Four of these hold a motor's housing together, so we buy or make 400,000 a year. Measured from the seat under the head, each passes 1.5 mm of aluminium bracket with a 3.4 mm hole, then 64 mm of aluminium frame with a 3.8 mm port. It ends in an M3 thread in cast aluminium that starts at 65.5 mm; the motor's mounting face, which nothing may pass, is at 74.5 mm.

The head sits in a notch whose walls are 3.2 mm from the screw's axis. A gasket lies across it, so nothing may stand more than 2 mm above the seat. A straight driver comes from behind.

Clamp force is 1,500 N per screw at 20 °C, and the housing can reach 100 °C. Factory air, some damp.

Heat settles the strength. Over 65.5 mm, aluminium outgrows steel by 65.5 x 11e-6 x 80 = 0.058 mm. The shank's stiffness is 205,000 x 5.64 / 65.5 = 17,700 N/mm, so up to 1,000 N joins the 1,500. On the thread's 5.03 mm² that is about 500 MPa. A class 5.8 screw would yield; class 10.9, at about 940 MPa, has room for tightening twist as well.

I head it from 23MnB4 wire, roll the thread, then harden and zinc plate. The shank stays at the rolling blank's 2.68 mm, which passes both holes freely.

It is 71 mm long under the head. That puts 5.5 mm into the casting and stops 3.5 mm short of the mounting face. The head is 5.5 mm across and exactly 2 mm high, with a 2 mm hexagon socket 1.3 mm deep.

CAD program (build123d, mm):

```python
"""Tie screw."""

from build123d import *

TIE_LENGTH = 71
TIE_THREAD = 10
TIE_SHANK = 2.68  # the blank that M3 is rolled on
TIE_HEAD = (5.5, 2)
TIE_SOCKET = (2, 1.3)  # across flats, depth


def level(z):
    return Plane.XY.offset(z)


def rounded(corners, plane=Plane.XY):
    """A polygon through (x, y) or (x, y, fillet radius)."""
    with BuildSketch(plane) as sketch:
        Polygon(*[c[:2] for c in corners], align=None)
        for x, y, *radius in corners:
            if radius and radius[0]:
                fillet(sketch.vertices().sort_by_distance((x, y, 0))[0], radius[0])
    return sketch.sketch


def section(corners):
    """Half a section through the z axis, as (radius, z)."""
    return rounded(corners, Plane.XZ)


def tie_screw_profile(threaded):
    """Half the section; threaded is the tip's diameter, before or after rolling."""
    (head, high), shank_r, runout = TIE_HEAD, TIE_SHANK / 2, TIE_THREAD - TIE_LENGTH
    thread = [(threaded / 2, 0.4 - TIE_LENGTH), (threaded / 2, runout), (shank_r, runout + 0.3)]
    return [(0, -TIE_LENGTH), (shank_r - 0.25, -TIE_LENGTH), *thread, (shank_r, -0.2), (shank_r + 0.2, 0), (head / 2, 0), (head / 2, high - 0.3),
            (head / 2 - 0.3, high), (0, high)]


with BuildPart() as screw:
    revolve(section(tie_screw_profile(3)), Axis.Z)  # M3, class 10.9
    with BuildSketch(level(TIE_HEAD[1])):
        RegularPolygon(TIE_SOCKET[0] / 2, 6, major_radius=False)
    extrude(amount=-TIE_SOCKET[1], mode=Mode.SUBTRACT)

result = screw.part
```
